- Turns the drive axle of a spring-driven toy and passes its motion on to a speed brake.
- Datum: the axle; x 0 is the face of its collar.
- Axle: knurled seat of 2.4 mm from x 0 to 5.2, then 2 mm. The gear comes on from the 2 mm end. The cover's thrust face is at x 14.
- Driver: a nylon wheel, module 0.5, 28 teeth, profile shift −0.25, at 10.5 mm, x 10.9 to 13.6. The axle must turn twice as fast.
- Brake side: a nylon pinion, module 0.5, 10 teeth, shift +0.3, at 9 mm, x 2 to 6.2. It must turn 2.6 times as fast as the axle.
- Room: from x −1 to 2, that pinion's own wheel comes within 2.4 mm of the axle's centre.
- At most 4.7 N mm and about 300 rpm. 200,000 a year.

Ratios and distances call for a 14-tooth pinion and a 26-tooth wheel on one hub. Fourteen teeth would be undercut at standard depth, so the pinion is shifted by +0.25; the wheel takes −0.3 to suit its 10-tooth partner. Against nylon neighbours acetal is the natural choice, injection moulded in one piece.

The wheel sits at x 2.9 to 5.9, inside the brake pinion's width. From there the pinion runs on to x 13.8, past its driver, and its end face takes the thrust with 0.2 mm of play.

Toward the collar only a thin hub is possible. At 2.1 mm radius it passes the neighbouring wheel with 0.3 mm to spare.

The bore is 2.32 mm throughout. It slips over the 2 mm end of the axle and grips only the 2.4 mm seat, pressed home against the collar, so no gauge is needed to place it. The wheel's face is sunk by 1.5 mm to keep its walls even.

The model, in build123d:

```python
"""Axle gear. Its bore passes freely over the axle's end; it is pressed onto the thicker seat, up to the collar.
Here the collar's face lies at x = -4.2, so every x is 4.2 less than in the brief."""

import math
from build123d import *

DRAFT = 0.75
AXLE_COLLAR_X = -5.2
AXLE_COLLAR_T = 1
AXLE_SEAT_D = 2.4
RUNNING_D = 2.2
KNURL_GRIP = 0.08
MODULE, BACKLASH, WEB_DEPTH = 0.5, 0.14, 1.5
AXLE_PINION = (14, 0.25, 1.7, 9.6)
AXLE_WHEEL = (26, -0.3, -1.3, 1.7)
BOSS_R = 2.1


def standing(u, v, start, end, along):
    """The plane at start, at the place u, v across the axis, that looks toward end."""
    def spot(w):
        return Vector({"x": (w, u, v), "y": (u, w, v), "z": (u, v, w)}[along])

    return Plane(spot(start), z_dir=spot(end) - spot(start))


def rod(u, v, tip, root, d, draft=DRAFT, along="y"):
    """A round post, d across at its tip and drafted toward its root."""
    length = abs(root - tip)
    with BuildPart() as post:
        with BuildSketch(Plane.XZ):
            Polygon((0, 0), (d / 2, 0), (d / 2 + length * math.tan(math.radians(draft)), length), (0, length), align=None)
        revolve(axis=Axis.Z)
    return standing(u, v, tip, root, along) * post.part


def turned(*profile, z=0):
    """A body of revolution about an axis along x, through its corners (x, radius)."""
    with BuildPart() as body:
        with BuildSketch(Plane.XY.offset(z)):
            Polygon(*profile, align=None)
        revolve(axis=Axis((0, 0, z), (1, 0, 0)))
    return body.part


def across(x):
    """The sketch plane at x; its coordinates are (y, z)."""
    return Plane.YZ.offset(x)


def polar(radius, degrees, centre=(0, 0)):
    return Vector(centre) + Vector(radius, 0).rotate(Axis.Z, degrees)


def teeth_outline(teeth, shift):
    """An involute spur gear with a tooth on its first axis."""
    pitch, pressure = MODULE * teeth / 2, math.radians(20)
    base, tip, root = pitch * math.cos(pressure), pitch + MODULE * (0.95 + shift), pitch - MODULE * (1.25 - shift)
    half = (MODULE * (math.pi / 2 + 2 * shift * math.tan(pressure)) - BACKLASH / 2) / (2 * pitch) + math.tan(pressure) - pressure

    def spot(radius, side, k):
        roll = math.acos(min(base / radius, 1))
        return polar(radius, 360 * k / teeth + side * math.degrees(half - math.tan(roll) + roll))

    foot, edges = base if base > root + 0.1 else root, []
    for k in range(teeth):
        for side in (-1, 1):
            edges.append(Edge.make_three_point_arc(*(spot(r, side, k) for r in (foot, (foot + tip) / 2, tip))))
            if foot > root:
                edges.append(Edge.make_line(spot(root, side, k), spot(foot, side, k)))
        edges += [Edge.make_line(spot(tip, -1, k), spot(tip, 1, k)), Edge.make_line(spot(root, 1, k), spot(root, -1, k + 1))]
    return Face(Wire(edges))


def spur(teeth, shift, start, end):
    with BuildPart() as gear:
        extrude(across(start) * teeth_outline(teeth, shift), amount=end - start, dir=(1, 0, 0))
    return gear.part


def sleeve(tip, root, d=2 * BOSS_R - 0.3):
    return rod(0, 0, tip, root, d, along="x")


def shaft_hole(start, end, d=RUNNING_D):
    """A gear's bore with a lead-in at both ends."""
    return turned((start - 0.1, 0), (start - 0.1, d / 2 + 0.4), (start + 0.3, d / 2), (end - 0.3, d / 2), (end + 0.1, d / 2 + 0.4), (end + 0.1, 0))


def web_recess(gear, face, depth, inner=BOSS_R):
    """The ring that is cored out of a wheel's face, between hub and rim."""
    outer = MODULE * (gear[0] / 2 - 1.25 + gear[1]) - 1.1
    return turned((face, inner + 0.1), (face, outer), (face + depth, outer - 0.1), (face + depth, inner + 0.2))


start = AXLE_COLLAR_X + AXLE_COLLAR_T
with BuildPart() as gear:
    add([spur(*AXLE_PINION), spur(*AXLE_WHEEL)])
    add(sleeve(start, AXLE_WHEEL[3], 2 * BOSS_R))
    add(web_recess(AXLE_WHEEL, AXLE_WHEEL[2], WEB_DEPTH), mode=Mode.SUBTRACT)
    add(shaft_hole(start, AXLE_PINION[3], AXLE_SEAT_D - KNURL_GRIP), mode=Mode.SUBTRACT)

result = gear.part
```
